Guide rollers keep a lifting frame on its rails. Each runs on a stub pin in a 10 mm end plate, and this piece holds that plate on the frame. There are eight in a machine, 160 a year.

Take the frame's upright, 50 mm square, as datum. The roller's axis runs parallel to the upright's depth, 20 mm from its flank. The end plate is 60 mm high; its inner face lies 12 mm beyond the upright's outer face. The pin's M10 locknut, 16 mm across flats, sits on that inner face. A fitter must reach it with a socket from the side where the load hangs, and the pin can be set up to 3 mm toward the rail.

The roller's middle is 28 mm beyond the end plate's inner face. On its groove, 22 mm off the axis, it takes up to 0.5 kN along the axis and as much across it.

The nut has to be reached from behind, so the holder is a short tube, open at the load's side. S235 rectangular tube, 40 × 60 × 3 mm, is sawn square to 62 mm: 50 mm along the upright's flank for the welds, and 12 mm beyond it to the end plate.

The 40 mm width puts the tube's middle on the roller's axis, 20 mm from the flank. Inside it is 34 mm wide. A socket about 24 mm in diameter still fits with the pin set 3 mm toward the rail. The 60 mm height matches the end plate, which is welded round the rim.

Strength is no concern. The roller's middle is 40 mm beyond the upright, so 0.5 kN across gives 20 N m, and 0.5 kN along the axis at 22 mm adds 11 N m. With a section modulus of about 7,000 mm³ that is under 5 MPa. The size comes from the tool and the welds.

The model, in FreeCAD:

```python
"""Roller box. z is the roller's axis: the open end at the load's side, flush with the upright's inner face, is z = 0, and the end plate seats on the far end. The upright's flank lies at x = -20; the 60 mm height runs along y."""

import FreeCAD as App
import Part
from FreeCAD import Vector

WALL = 3
GUIDE_X = 570
FRAME_X = 505
UPRIGHT = 50
FRAME_IN = FRAME_X - UPRIGHT / 2
ROLLER_W = 26
ROLLER_PIN_REACH = 5
CHEEK_X, CHEEK_T = GUIDE_X - ROLLER_W / 2 - ROLLER_PIN_REACH, 10
w = 40
h = 60
wall = WALL
length = CHEEK_X - CHEEK_T - FRAME_IN


def rounded_box(w, h, r):
    box = Part.makeBox(w, h, length, Vector(-w / 2, -h / 2, 0))
    corners = [e for e in box.Edges if e.BoundBox.ZLength > length / 2]
    return box.makeFillet(r, corners)


tube = rounded_box(w, h, 2 * wall).cut(rounded_box(w - 2 * wall, h - 2 * wall, wall))

result = tube
Part.show(result)
```
